Between a welded cart frame and each cast bearing housing sits a pad that gives the housing a true seat. It goes under a box tube 60 mm wide. The housing's foot is 220 mm long, 60 mm wide and 22 mm thick, held by two M16 bolts 176 mm apart in 20 mm holes, with 0.5 to 4 mm of shims on the seat. The foot must be pushed up to 2 mm either way along its length to square the axle, and then stay there. Each housing presses upward with 8.5 kN and passes about 1 kN along its length. The frame is too large for the shop's mill. Make 240 a year.

Since the frame cannot be machined after welding, the pad must bring its own finished seat and threads. It is sawn from S235 flat bar, which welds readily to the tube, then milled and tapped before it is welded on.

The blank is 264 x 60 x 40 mm. Milling a seat 226 mm long and 20 mm deep leaves a shoulder of 19 mm at each end. The 220 mm foot then has 3 mm of room at either side, more than the 2 mm it must move.

An M10 thread through each shoulder, 10 mm above the seat, takes a jack screw that pushes on the foot's end. Tightened from both ends, the screws also stop the foot, so the 1 kN does not rely on friction under the bolts alone.

The 20 mm under the seat gives the M16 bolts a full diameter of thread.

CAD program (CadQuery, mm):

```python
"""Housing pad, drawn upside down: the face at z = 0 is welded to the underside of the tube. Welded on finished. A jack screw in each shoulder sets the axle square, and then stops the housing's foot."""

import cadquery as cq

PAD_W, PAD_T = 60, 20
FOOT_L = 220
FOOT_PITCH = 176
HOUSING_PAD_L, PAD_SHOULDER, PAD_SEAT = 264, 20, FOOT_L + 6

JACK_Z = PAD_T + PAD_SHOULDER / 2

pad = (
    cq.Workplane("XY")
    .box(HOUSING_PAD_L, PAD_W, PAD_T + PAD_SHOULDER, centered=(True, True, False))
    .cut(
        cq.Workplane("XY", origin=(0, 0, PAD_T))
        .box(PAD_SEAT, PAD_W, PAD_SHOULDER, centered=(True, True, False))
    )
    .cut(
        cq.Workplane("XY")
        .pushPoints([(-FOOT_PITCH / 2, 0), (FOOT_PITCH / 2, 0)])
        .circle(16 / 2)
        .extrude(PAD_T)
    )
    .cut(
        cq.Workplane("YZ", origin=(-HOUSING_PAD_L / 2, 0, JACK_Z))
        .circle(10 / 2)
        .extrude(HOUSING_PAD_L)
    )
)

result = pad
```
